One contact is to serve two outlets: blades 1.5 × 6.4 mm at 10 A and 1.8 × 8.1 mm at 16 A. Each product holds seven, so 140,000 a year.

Heights are from the floor of the plastic well it stands in, widths from the blade's axis. At the floor the well is 6.6 mm across the blade's thickness; along the blade's width it reaches 4.2 mm one way and 5.9 mm the other. Plastic keepers above end at 12.6 mm and reach from 1.2 to 2.4 mm either side of the axis; they must hold the contact down when the plug is pulled. The plug's face stops at 22.5 mm.

On the longer side a slot 3.15 × 1.8 mm, from 3.9 to 5.7 mm off the axis, passes through the 2 mm floor. One or two 1.5 mm² wires are soldered behind it, where the room ends 8.5 mm below the datum. Air may reach 90 °C.

Phosphor bronze strip, 0.5 mm thick, is springy, conducts well enough and suits a progressive die. Tin helps soldering and contact.

Two legs 7 mm wide lean inward and nearly meet, with about 0.2 mm between them, so each moves 0.6 to 0.8 mm for the two blades. I estimate 8 to 10 N a leg, to be tested. At 10 N the base sees 10 × 9.8 / 0.29 = about 340 MPa, which calls for spring-hard strip. The tips flare 30 degrees to guide the blade and end at 12.5 mm, just under the keepers. With the 1.8 mm blade in, though, each tip swings out about 1.0 mm, and its upper edge moves from 1.3 to 2.3 mm off the axis. Keepers that end at 2.4 mm catch it by less than 0.1 mm and may let the contact rise when the plug is pulled. I therefore ask the designer of the face plate, which carries the keepers, to widen them outward to 3.0 mm from the axis. They then catch the tip by about 0.7 mm and stay 0.3 mm clear of the well's wall, but at 1.8 mm thick they may leave sink marks on the face. As the blade pushes the legs upright, the tips also rise about 0.1 mm, enough to touch the keepers, so I ask that these end at 12.8 mm instead of 12.6 mm. The contact itself needs no change for this. The model below has only the contact.

The tag leaves the base sideways and turns down through the floor. At 3.2 mm wide it bites into the 3.15 mm slot, and its chamfered end finds the way in. It reaches 7.3 mm down. A long eye, 3.4 × 1.7 mm, takes one hooked wire at each end before soldering.

The model, in CadQuery:

```python
"""Socket contact."""

import math

import cadquery as cq

CLIP_W, CLIP_T, CLIP_R, CLIP_BASE, CLIP_LEG, CLIP_LEAN, CLIP_TIP, CLIP_FLARE = 7, 0.5, 1, 6.6, 10.4, 17, 2.5, 30
TAG_Y, TAG_R, TAG_W, TAG_L, TAG_TIP = 5.4, 1.5, 3.2, 7.3, 0.5
TAG_EYE, TAG_EYE_Z = (3.4, 1.7), -4.4  # one or two leads are hooked through the eye, then soldered


def clip_line():
    """Middle line of a socket contact, from one flared tip to the other."""
    lean, flare = math.radians(CLIP_LEAN), math.radians(CLIP_FLARE)
    foot = cq.Vector(CLIP_BASE / 2, CLIP_T / 2)
    throat = foot + cq.Vector(-math.sin(lean), math.cos(lean)) * CLIP_LEG
    tip = throat + cq.Vector(math.sin(flare), math.cos(flare)) * CLIP_TIP
    return [(-p.x, p.y) for p in (tip, throat, foot)] + [(p.x, p.y) for p in (foot, throat, tip)]


def tag_line():
    """Middle line of a socket contact's tag, from the base down through the well's floor."""
    return [(0, CLIP_T / 2), (TAG_Y, CLIP_T / 2), (TAG_Y, -TAG_L)]


def bent(plane, line, thickness, radius, width):
    """A strip of sheet bent along a middle line."""
    points = [cq.Vector(*p) for p in line]
    strip = cq.Workplane(plane).moveTo(*line[0])
    # up the left side of the line, then back along the other side
    for way in (points, points[::-1]):
        runs = [(b - a).normalized() for a, b in zip(way, way[1:])]
        sides = [cq.Vector(-run.y, run.x) * (thickness / 2) for run in runs]
        start, end = way[0] + sides[0], way[-1] + sides[-1]
        strip = strip.lineTo(start.x, start.y)
        for i, corner in enumerate(way[1:-1]):
            reach = (radius + thickness / 2) * math.tan(runs[i].getAngle(runs[i + 1]) / 2)
            p = corner - runs[i] * reach + sides[i]
            q = corner + runs[i + 1] * reach + sides[i + 1]
            strip = strip.lineTo(p.x, p.y).tangentArcPoint((q.x, q.y), relative=False)
        strip = strip.lineTo(end.x, end.y).lineTo(way[-1].x, way[-1].y)
    return strip.close().extrude(width / 2, both=True)


eye = (
    cq.Workplane("XZ", origin=(0, TAG_Y, TAG_EYE_Z))
    .slot2D(*TAG_EYE, angle=90)
    .extrude(CLIP_T, both=True)
)

contact = (
    bent("XZ", clip_line(), CLIP_T, CLIP_R, CLIP_W)
    .union(bent("YZ", tag_line(), CLIP_T, TAG_R, TAG_W))
    .faces("<Z")
    .edges("|Y")
    .chamfer(TAG_TIP)
    .cut(eye)
)

result = contact
```
